The outer face of a wall-mounted car charging box. Behind it, a separate frame keeps the water out. Positions are from the wall, the centre line and the box's lower edge.
- Frame outline: 331.5 × 480 mm, 25 mm corners, taken 62.5 mm from the wall and leaning in 0.6° toward the front.
- Joint with the frame: 138.5 mm from the wall above height 198.5, 82.5 mm below height 71, a slope between, knees of 100 mm radius.
- Lip on the frame, inside the cover: 4.4 mm in from the outline, standing 8 mm ahead of the joint.
- Two barbs on the frame, 89 mm either side of centre: 16 mm wide, tips at height 477.4, catching faces 124.5 mm from the wall, in pockets 26 mm wide.
- Two bosses for 3.5 mm countersunk screws from below, 100 mm either side, 89.5 mm from the wall, ending at height 3.3.
- Light ring, 26 mm across, at height 29.5, ending 114 mm from the wall.
- A 20 J blow may crack the cover but not open the frame's seal.
- Sun and rain, −30 to 50 °C.
- 20,000 a year.

This part takes the blows and the sun, so that the sealed frame behind it doesn't have to. It is injection moulded in ASA, which keeps its colour and toughness outdoors.

The skin is 3 mm thick and follows the frame's curve 31.5 mm ahead of the joint. That leaves 28.5 mm of air in front of the frame's face and 20.5 mm over its lip, so the skin can bend or crack without opening the seal. Edges are rounded 6 mm outside and 3 mm inside, which keeps the wall even round the corner.

At the top, two loops 24 mm wide reach 17 mm behind the joint and snap over the barbs. Each lifts about 1 mm on the way, a strain of 3 × 1.9 × 1.05 / (2 × 14.1²) = 1.5% at its root, so the cover can come off for service. Two countersunk 3.8 mm holes underneath take the screws. The countersinks are 8.2 mm across, so that a standard 3.5 mm head lies flush; in a 7 mm one it would stand up to (8.2 − 7) / 2 = 0.6 mm proud. The cone is (8.2 − 3.8) / 2 = 2.2 mm deep, which still leaves 0.8 mm of wall below it.

The hole for the light ring is 26.6 mm, 0.3 mm clear all round.

The part in CadQuery (millimetres):

```python
"""Front cover."""

import cadquery as cq
from math import atan, radians, tan

WIDTH, HEIGHT, DEPTH, CORNER = 331.5, 480, 170, 25
WALL, DRAFT, PLAY = 3, 0.6, 0.3
SEAM, SWEEP, KNEES, KNEE_R = 138.5, 56, (198.5, 71), 100  # the S-curve where cover and frame meet
LOW_SEAM = SEAM - SWEEP
SKIRT, BAND, EDGE_R = DEPTH - SEAM, 19, 6
HOOKS_X, HOOK_W, HOOK_Y, BARB_Z = (-89, 89), 26, 476.2, SEAM - 14
COVER_SCREWS_X, COVER_SCREW_Z = (-100, 100), LOW_SEAM + 7
STOP_AT = (0, 29.5, LOW_SEAM)
STOP_D = 26


def behind(back):
    """All that lies more than this far behind the seam."""
    rise = back * tan(atan(SWEEP / (KNEES[0] - KNEES[1])) / 2)
    upper, lower = (KNEES[0] + rise, SEAM - back), (KNEES[1] + rise, LOW_SEAM - back)
    return (
        cq.Workplane("YZ")
        .polyline([(2 * HEIGHT, upper[1]), upper, lower, (-HEIGHT, lower[1]), (-HEIGHT, 0), (2 * HEIGHT, 0)])
        .close()
        .extrude(WIDTH, both=True)
        .edges(cq.selectors.NearestToPointSelector((0, *upper)))
        .fillet(KNEE_R - back)
        .edges(cq.selectors.NearestToPointSelector((0, *lower)))
        .fillet(KNEE_R + back)
    )


def layer(inset, backs):
    """The front's drafted outline, between two distances behind the seam."""
    outline = cq.Sketch().rect(WIDTH - 2 * inset, HEIGHT - 2 * inset).vertices().fillet(CORNER - inset)
    bottom = LOW_SEAM - BAND - 1
    return (
        cq.Workplane("XY", origin=(0, HEIGHT / 2, bottom))
        .placeSketch(outline)
        .extrude(DEPTH + 1 - bottom, taper=DRAFT)
        .intersect(behind(backs[0]))
        .cut(behind(backs[1]))
    )


def rounded_layer(inset):
    """A layer with its whole front rim rounded; the fillet follows the tangent edges."""
    return layer(inset, (inset - SKIRT, inset)).faces(">Z").edges(">Y").fillet(EDGE_R - inset)


cover = rounded_layer(0).cut(rounded_layer(WALL))

# loops that snap over the frame's barbs
loop_h = SEAM - BARB_Z + WALL
narrowing = 2 * loop_h * tan(radians(DRAFT))
for x in HOOKS_X:
    loop = (
        cq.Workplane("XY", origin=(x, HOOK_Y + 1.9 / 2, SEAM))
        .rect(HOOK_W - 2, 1.9)
        .workplane(offset=-loop_h)
        .rect(HOOK_W - 2 - narrowing, 1.9 - narrowing)
        .loft()
    )
    cover = cover.union(loop)

loop_windows = (
    cq.Workplane("XY", origin=(0, (HOOK_Y - 1 + HEIGHT + 30) / 2, BARB_Z - 0.1))
    .pushPoints([(x, 0) for x in HOOKS_X])
    .rect(HOOK_W - 9, HEIGHT + 30 - (HOOK_Y - 1))
    .extrude(SEAM - 2 - (BARB_Z - 0.1))
)
cover = cover.cut(loop_windows)

stop_hole = cq.Workplane("XY", origin=STOP_AT).circle((STOP_D + 0.6) / 2).extrude(DEPTH - LOW_SEAM)
cover = cover.cut(stop_hole)

for x in COVER_SCREWS_X:
    cover_screw_hole = (
        cq.Workplane("XY", origin=(x, PLAY, COVER_SCREW_Z))
        .polyline([(0, WALL + PLAY), (1.9, WALL + PLAY), (1.9, 2.2), (4.1, 0), (4.1, -30), (0, -30)])  # a standard 3.5 mm head lies flush
        .close()
        .revolve(360, (0, 0, 0), (0, 1, 0))
    )
    cover = cover.cut(cover_screw_hole)

result = cover
```
